The lid of a laboratory autoclave is balanced by two gas struts, and on each side of the cabinet a horizontal rail takes the foot of one strut and leads its push of up to 338 N, nearly straight down, into the front and rear corner posts. With the front post's centre as datum, the rear post's centre is 737.5 mm behind it and the strut's foot 427 mm behind it; the strut's mid-plane lies 34 mm inboard of the posts' outer faces, and a 16 mm round pivot post reaches from there to the rail. The rail lies against the posts' outer faces, the side panel lies against the rail 20 mm further out, and the panel's folded lips limit its length from 12.5 mm in front of the datum to 747 mm behind it; on one side it also carries three glued cable mounts, 19 mm square, and 600 rails are needed a year.

I take rectangular tube, 20 mm wide to fill the space between posts and panel, 25 mm high, with a 2 mm wall. It is sawn to 754.5 mm, which stays clear of both panel lips. With 3 mm corners the 25 mm side keeps a flat of 19 mm, just enough for the cable mounts.

The strut pushes 44 mm inboard of the rail's centre, so it twists the rail with 338 × 0.044 = 15 N·m as well as bending it. The pivot post therefore passes through both side walls, in 16.2 mm holes, and the walls take the twist as a pair of forces. The holes leave 4.4 mm of height above and below. Bending at that section is 338 × 427 × 310.5 / 737.5 / 900 = 68 MPa, well within S235.

Holes through both walls also let one piece serve left and right. It is powder coated after welding.

The model, in OpenSCAD:

```openscad
// Strut rail. z = 0 is its front end, 8.5 mm in front of the front post's centre; z points to the rear and y up.
// POST_FRONT, POST_REAR and the first figure of STRUT_FOOT are depths behind the chamber's axis; its second is the height above the floor.

$fn = 96;
eps = 0.1;

TUBE = 25;
TUBE_WALL = 2;
TUBE_R = 3;
RAIL_W = 20;
POST_FRONT = -282;
POST_REAR = 455.5;
FRAME_Y = (POST_FRONT + POST_REAR) / 2;
FRAME_D = POST_REAR - POST_FRONT + TUBE;
RAIL_L = FRAME_D - 8;
POST_SEAT = 16.2;
STRUT_FOOT = [145, 758];

module rounded_rect(w, h, r) {
    offset(r = r)
        square([w - 2 * r, h - 2 * r], center = true);
}

module square_tube(w, h, length) {
    linear_extrude(height = length)
        difference() {
            rounded_rect(w, h, TUBE_R);
            rounded_rect(w - 2 * TUBE_WALL, h - 2 * TUBE_WALL, TUBE_R - TUBE_WALL);
        }
}

module rail() {
    difference() {
        square_tube(RAIL_W, TUBE, RAIL_L);
        translate([0, 0, RAIL_L / 2 - FRAME_Y + STRUT_FOOT[0]])
            rotate([0, 90, 0])
                cylinder(h = RAIL_W + 2 * eps, d = POST_SEAT, center = true);
    }
}

rail();
```
